We need the body of an electrical enclosure in a machine that is splashed with mortar. Separate end plates and a gasketed lid will close it.

It stands on two brackets under a hatch. From the machine's rear panel (x), its centre (y) and the brackets' top (z), the room is x 392 to 556, y ±204 and z up to 118. That is the hatch's opening; under the fixed cover to its rear, glands also have x 357 to 392, up to z 110, and their cables run on from there, over and beside the motor. The brackets have 7 mm holes at x 445 and 520, y -160 and 25.

Inside go 222 mm of 35 x 7.5 top-hat rail, with modules 80 mm across it and 72 high above it, and a board of 90 x 120 with holes 80 x 110 apart. All cables arrive from the rear: one of 12 mm, one of 9 and ten of 5 to 6. It needs two M6 earth points, one inside and one below. IP44 at least, 300 a year.

A drawn or moulded box needs a tool that 300 a year will not repay. I bend a channel from 1.5 mm DC01, 150 wide, 105 high and 357 long, and leave both ends open for welded plates. Two bends make it.

Rail and modules reach about 81 mm above the brackets, which leaves 24 mm below the rim for wires. Beside the modules there are 33 mm to each wall for cables to turn.

Water gets in through holes, so every hole in the floor is filled by a clinched stud or standoff: four for the brackets, two for the rail, four for the board and two for earth.

The rear wall takes all twelve glands: one M20, one M16 and ten M12. Eight of the M12 alternate between two rows 30 mm apart. They step by 16 mm, too close for 17 mm lock nuts in one row, but neighbours in a row are 32 apart.

The part in CadQuery (millimetres):

```python
"""Control box. A channel that carries the rail, the board and the glands; its ends are welded in, and clinched studs close every hole in its floor."""

import cadquery as cq

SIDES = (-1, 1)
STANDOFF_D = {3: 4.2, 5: 7.1, 6: 8.7}
THIN_T = 1.5
BOX_X0 = 400
BOX_X1 = 550
BOX_HALF = 180
BOX_Z = 180
BOX_H = 105
BOX_X = (BOX_X0 + BOX_X1) / 2
BRACKET_YS = (-160, 25)
BOX_STUD_XS = (445, 520)
RAIL_X = BOX_X
RAIL_STUD_YS = (-110, -10)
BOARD_AT = (480, 113)
BOARD_HOLES = (80, 110)
POWER_Z = 215
SUPPLY_Y, MOTOR_LEAD_Y, BRAKE_LEAD_Y, VIBRATOR_LEAD_Y = -152, -80, -45, -6
CONTROLS = {"right rope": ((49, 262), -42), "low": ((65, 232), -32), "clutch": ((81, 262), -22), "rods": ((97, 232), -12), "top": ((113, 262), -2), "pendant": ((129, 232), 11), "left rope": ((145, 262), 24), "panel": ((161, 232), 39)}
BOX_GLANDS = {20: [(SUPPLY_Y, POWER_Z)], 16: [(MOTOR_LEAD_Y, POWER_Z)], 12: [(BRAKE_LEAD_Y, POWER_Z), (VIBRATOR_LEAD_Y, POWER_Z), *(gland for gland, _ in CONTROLS.values())]}
EARTH_STUD = (420, -115)
BOND_STUD = (420, -62)

BOARD_SCREWS = [(BOARD_AT[0] + a * BOARD_HOLES[0] / 2, BOARD_AT[1] + s * BOARD_HOLES[1] / 2) for a in (-1, 1) for s in SIDES]
BOX_STUDS, RAIL_STUDS = [(x, y) for x in BOX_STUD_XS for y in BRACKET_YS], [(RAIL_X, y) for y in RAIL_STUD_YS]

width, length = BOX_X1 - BOX_X0, 2 * (BOX_HALF - THIN_T)
inside = (
    cq.Workplane("XY", origin=(BOX_X, 0, THIN_T))
    .box(width - 2 * THIN_T, length, BOX_H, centered=(True, True, False))
    .edges("|Y and <Z")
    .fillet(THIN_T)
)
box = (
    cq.Workplane("XY", origin=(BOX_X, 0, 0))
    .box(width, length, BOX_H, centered=(True, True, False))
    .edges("|Y and <Z")
    .fillet(2 * THIN_T)
    .cut(inside)
)

for d, holes in (
    (6, [*BOX_STUDS, EARTH_STUD, BOND_STUD]),
    (4, RAIL_STUDS),
    (STANDOFF_D[3], BOARD_SCREWS),
):
    box = box.cut(cq.Workplane("XY").pushPoints(holes).circle(d / 2).extrude(THIN_T))

for d, holes in BOX_GLANDS.items():
    box = box.cut(
        cq.Workplane("YZ")
        .workplane(offset=BOX_X0)
        .pushPoints([(y, z - BOX_Z) for y, z in holes])
        .circle(d / 2 + 0.2)
        .extrude(THIN_T)
    )

result = box
```
